When one tennis ball drops through the feeder's hole, the ball above it must not follow. This part prevents that, yet a ball that wedges must be able to push it aside with less than 30 N.

Datum: machine centre x 0, axle y 0, nose −y, z 0 at a plastic shelf behind the feeder.

- Shelf: flat from y 38 to 53, 3 mm thick, with M4 clearance holes at (±24, 46)
- Drop hole: 73 mm, centred at y −28, z −76
- Balls: 67 mm; one waiting in the rotor tops out at z −9
- Stirrer: an 18 mm tube at y −92; its arms sweep 46 mm above the shelf

Balls rub over it all day and their felt must not be cut. It may get wet. One per machine, 6,000 a year.

Holding back and giving way at once calls for a spring, and a flat leaf is the simplest one. It is cut from 0.5 mm stainless 301 strip, which stays springy and does not rust from wet balls.

The leaf is screwed to the shelf through two 4.5 mm holes and reaches about 95 mm forward from the shelf's edge. It covers most of the drop hole and ends some 26 mm short of the stirrer tube. At about 82 mm it is widest over the hole. A waiting ball passes 9 mm below it.

With a root 71 mm wide, the tip gives about 0.5 N/mm. But the balls pass under the leaf at the hole's centre, only 66 mm from the shelf's edge, and there it takes about 1.5 N/mm. A ball that lifts it 9 mm at that place needs about 13 N, well under the limit of 30 N. The stress is then near 300 MPa, from which spring-hard 301 springs back.

The hole's centre therefore sets the thickness. Judged at its tip, a 0.8 mm leaf would pass, with 2 N/mm and 18 N for the same lift. At the hole's centre it would take about 6 N/mm and roughly 55 N, some 25 N too much. The thin leaf is still stiff enough from above. The balls of a full hopper, heaped up to 350 mm deep over the leaf, press on it with about 5 N and bend its tip down by about 3 mm, so it still holds them back and stays clear of the waiting ball 9 mm below.

The nose and front corners have radii of 22 and 25 mm. Tumbling takes the sharp edge off the laser cut and protects the felt.

The model, in OpenSCAD:

```openscad
// Feed guard. A spring leaf over the drop hole: it holds back the second layer, and bends aside where a ball would wedge.

$fn = 96;

FEED_Y = -92;
POCKET_R = 64;
DROP_Y = FEED_Y + POCKET_R;
GUARD_SCREW_X = 24;
GUARD_SCREW_Y = 46;
GUARD_T = 0.5;
eps = 0.01;

function unit(v) = v / norm(v);

// The arc of radius r that rounds corner p, clockwise from the side of a to the side of b.
function arc(a, p, b, r) =
    let (
        u = unit(a - p),
        v = unit(b - p),
        half = acos(u * v) / 2,
        centre = p + unit(u + v) * r / sin(half),
        from = p + u * r / tan(half) - centre,
        start = atan2(from.y, from.x),
        sweep = 180 - 2 * half,
        steps = ceil($fn * sweep / 360)
    )
    [for (i = [0:steps]) centre + r * [cos(start - sweep * i / steps), sin(start - sweep * i / steps)]];

// A flat convex shape through clockwise corners [u, v, radius].
module outline(corners) {
    n = len(corners);
    xy = [for (c = corners) [c[0], c[1]]];
    polygon([
        for (i = [0:n - 1])
            each arc(xy[(i + n - 1) % n], xy[i], xy[(i + 1) % n], corners[i][2])
    ]);
}

// Corners of the +u half, and those of the other half.
function mirrored(corners) = [
    each corners,
    for (i = [len(corners) - 1:-1:0])
        if (corners[i][0] != 0) [-corners[i][0], corners[i][1], corners[i][2]]
];

module guard() {
    difference() {
        linear_extrude(GUARD_T)
            outline(mirrored([[34, GUARD_SCREW_Y + 7, 4], [42, DROP_Y + 4, 25], [0, DROP_Y - 38, 22]]));
        for (x = [GUARD_SCREW_X, -GUARD_SCREW_X])
            translate([x, GUARD_SCREW_Y, -eps])
                cylinder(r = 2.25, h = GUARD_T + 2 * eps);
    }
}

guard();
```
